A belt drive stands on a steel bed. Most of its guard slides off backwards for belt changes; the front must stay, and this part is that front.

Datum: motor shaft axis for distances forwards, the bed's top for heights.
- The sliding guard's outside: upright at 101.5 mm forward, up to a height of 285 mm; then 45° back to its top, at 355.5 mm. Its top sheet starts 30 mm forward.
- Keep at least 1.5 mm clear of it, and overlap its top sheet by 15 mm or more, so that no finger gets in.
- Two fixed side plates, their inner faces 87 mm apart, stand on the bed; the part closes the space between them and is joined to them and to the bed. The plate on the motor's side is only 178 mm high; above it the sliding guard's own side, 2 mm inward of that plate's inner face, closes the drive. The other plate is as high as the part.
- Largest pulley: 72 mm radius.
- Light knocks, vibration. 40 a year.

This is a strip of 1.52 mm DC01 sheet, cut by laser and bent twice by 45°, so that it follows the sliding guard at an even distance. It is 87 mm wide and fills the space between the side plates, which are welded to its edges and stiffen it: one over the full height, the one on the motor's side up to 178 mm. Above that, the bends stiffen the free edge, and the gap to the front edge of the sliding guard's side is 2 mm, too narrow for a finger; thicker sheet would add only weight.

The inner face stands 103.5 mm forward of the motor's shaft. That is 2 mm clear of the sliding guard, and 31 mm clear of the largest pulley. It rises to 285.5 mm, slopes back, and ends in a short level lip at 357.5 mm, again 2 mm above the part that slides under it.

The lip reaches 20 mm over the other guard's top sheet. The opening between them is therefore a 2 mm slit, 20 mm deep, and the guard still draws straight out backwards. The bends have a 2 mm inside radius.

The model, in CadQuery:

```python
"""Guard wall. Z runs up from the bed's top, and Y backward from a line 18 mm behind the motor shaft's axis."""

import math
import cadquery as cq

GUARD_X = (-86, -6)
GUARD_R = 118
GUARD_H = 354
GUARD_T = 1.52
GUARD_SHOULDER = 70
GUARD_PLAY = 3.5
GUARD_LAP = 20
BEND_R = 2
WALL_Y, WALL_TOP = -GUARD_R - GUARD_PLAY, GUARD_H + GUARD_PLAY
# one face of a bent sheet; the metal lies to its left
GUARD_WALL = [
    (WALL_Y, 0),
    (WALL_Y, WALL_TOP - GUARD_SHOULDER - 2),
    (WALL_Y + GUARD_SHOULDER + 2, WALL_TOP),
    (GUARD_SHOULDER - GUARD_R + GUARD_LAP, WALL_TOP),
]
COVER_GAP = 2
COVER_X = (GUARD_X[0] - 2 * GUARD_T - COVER_GAP, GUARD_X[1] + GUARD_T + COVER_GAP)

miter = GUARD_T * math.tan(math.radians(45 / 2))  # both bends turn 45 degrees
back = [
    (WALL_Y - GUARD_T, 0),
    (WALL_Y - GUARD_T, GUARD_WALL[1][1] + miter),
    (GUARD_WALL[2][0] - miter, WALL_TOP + GUARD_T),
    (GUARD_WALL[3][0], WALL_TOP + GUARD_T),
]

x0, x1 = COVER_X[0] + GUARD_T, COVER_X[1]
wall = (
    cq.Workplane("YZ", origin=(x0, 0, 0))
    .polyline(GUARD_WALL + back[::-1])
    .close()
    .extrude(x1 - x0)
)
for corners, r in ((GUARD_WALL[1:3], BEND_R), (back[1:3], BEND_R + GUARD_T)):
    for y, z in corners:
        wall = wall.edges(cq.selectors.NearestToPointSelector(((x0 + x1) / 2, y, z))).fillet(r)

result = wall
```
